A lamp tower has a thin 2 mm plate at each end of its 50.8 x 1.2 mm stainless mast, and this brace stiffens the corner between them, four to a plate and 160 a year. From the corner of mast and plate, the mast offers a 4 mm hole 25 mm along it and the plate a slot of 2.4 x 22.4 mm centred 66 mm out; the mast is also welded to the plate all round. On the back of the upper plate, each brace has a 2 mm doubler, 64 mm across, with a slot of 2.4 x 20.4 mm that the brace must locate. A hand on the plate's rim, 239 mm from the mast's axis, gives 200 N, and lamps keep outside a 110 mm radius for the first 200 mm from the plate, shining UV-C on everything.

Without a brace, the rim load brings 200 N × 214 mm = 43 N·m to the mast's wall. On a strip of plate as wide as the mast that would be some 1,260 MPa. A triangle 185 mm high turns it into a pair of radial forces of about 230 N, 185 mm apart on the mast. Its 80 mm foot ends 105 mm from the axis, inside the lamps' circle. There the upper plate still bears 200 N × 134 mm = 27 N·m, which is why the doubler backs it.

It is laser cut from 2 mm stainless 304, the same as the plate, for an easy weld. A 20 mm tenon stands in the slot and a 3 mm peg, as long as the mast's wall is thick, enters its hole. The tenon is 4 mm long, so that it goes through the upper plate and its doubler; at the lower plate, which has no doubler, it stands 2 mm proud. Where the plate is already on the mast, the gusset goes in 2 mm outward and slides home; it then holds the plate's height and angle for the welder.

The inner corner is cut off by 6 mm to clear the weld round the mast. The tips end in 4 mm lands, since a sharp point would burn away.

CAD program (FreeCAD, mm):

```python
"""Gusset. x out from the mast, y away from the plate. Its tenon stands in the plate and its peg in the mast."""

import FreeCAD as App
import Part
from FreeCAD import Vector

PLATE_T = 2
MAST_WALL = 1.2
GUSSET_W, GUSSET_H, GUSSET_LAND, GUSSET_SNIPE = 80, 185, 4, 6
TENON_L = 20
TENON_AT = 65
PEG_AT = 25
PEG_W = 3

outline = [
    (GUSSET_SNIPE, 0),
    (TENON_AT - TENON_L / 2, 0),
    (TENON_AT - TENON_L / 2, -2 * PLATE_T),
    (TENON_AT + TENON_L / 2, -2 * PLATE_T),
    (TENON_AT + TENON_L / 2, 0),
    (GUSSET_W, 0),
    (GUSSET_W, GUSSET_LAND),
    (GUSSET_LAND, GUSSET_H),
    (0, GUSSET_H),
    (0, PEG_AT + PEG_W / 2),
    (-MAST_WALL, PEG_AT + PEG_W / 2),
    (-MAST_WALL, PEG_AT - PEG_W / 2),
    (0, PEG_AT - PEG_W / 2),
    (0, GUSSET_SNIPE),
]
points = [Vector(x, y, 0) for x, y in outline]
gusset = Part.Face(Part.makePolygon(points + points[:1])).extrude(Vector(0, 0, PLATE_T))

result = gusset
Part.show(result)
```
